- Closes the hatch through which a fitter sees and greases the bevel gears in a robot's forearm. It comes off at each service.
- Datum: centre of the hatch, x along the forearm.
- Hatch: 218 × 81 mm, in a flat machined pad of about 243 × 107 mm.
- Threads in the pad: six M4, 9 mm deep, at x = −87, 0 and 87, y = ±46.5.
- A 1 mm rubber gasket lies between, pressed to 0.8 mm.
- No load except the gasket's push and an occasional knock.
- Resin mist and solvent vapour outside, under a loose cloth cover.
- The bending wrist passes close above, so keep it flat and low.
- 60 a year.

Only the gasket loads this cover, so it is a flat plate: 2 mm 5052-H32 sheet, cut by laser and painted. A formed or cast lid would cost a tool and stand higher, where the wrist needs the room.

The outline is 234 × 107 mm with 6 mm corners. It laps the hatch by 8 mm at the ends and 13 mm along the sides. The sides get more because the screws are there: their centres lie 6 mm from the opening and 7 mm from the edge, so the gasket has rubber on both sides of every hole.

Six Ø4.5 holes take the M4 screws, 87 mm apart. Over that span the sheet cannot press a solid 1 mm gasket evenly. Solid rubber squeezed by a fifth pushes with about 0.8 MPa, or 10 N per mm along a 13 mm side. Half the cover's width, held at the screws, would then bow by 10 × 87⁴ / (384 × 70,000 × 36) = 0.6 mm. The squeeze is only 0.2 mm, so midway the seal is lost. The gasket's designer is therefore asked for closed-cell sponge rubber in the same outline, 1.5 mm thick and pressed to the same 0.8 mm, so that the cover sits no higher under the wrist: it pushes with about 0.1 MPa, and the bow falls to 0.1 mm of a 0.7 mm squeeze. The screws are turned down only to that gap, and threadlocker holds them. A leak check on the first ones should confirm the seal, above all at the ends, where the sheet reaches 30 mm past the last screws and bows more. The pattern is symmetrical, so the cover cannot be put on the wrong way round.

The part in CadQuery (millimetres):

```python
"""Front access cover. The hatch's centre lies at x = -203, y = 0, and the side on the gasket at z = 0."""

import cadquery as cq

CLEAR = {3: 3.4, 4: 4.5, 5: 5.5, 6: 6.6, 8: 9, 10: 11, 12: 13.5, 16: 18}

HATCHES = {1: (-312, -94, 63), -1: (-460, -212, 59)}  # side: the opening's ends, and its face
HATCH_Y, HATCH_RIM = 40.5, 13
HATCH_T = 2

side = 1
ends = 8
x0, x1, _ = HATCHES[side]
t = HATCH_T
holes = [(x, y * (HATCH_Y + 6)) for x in (x0 + 22, (x0 + x1) / 2, x1 - 22) for y in (-1, 1)]

flat = (
    cq.Workplane("XY")
    .center((x0 + x1) / 2, 0)
    .rect(x1 - x0 + 2 * ends, 2 * (HATCH_Y + HATCH_RIM))
    .extrude(t)
    .edges("|Z")
    .fillet(6)
)

result = flat.cut(cq.Workplane("XY").pushPoints(holes).circle(CLEAR[4] / 2).extrude(t))
```
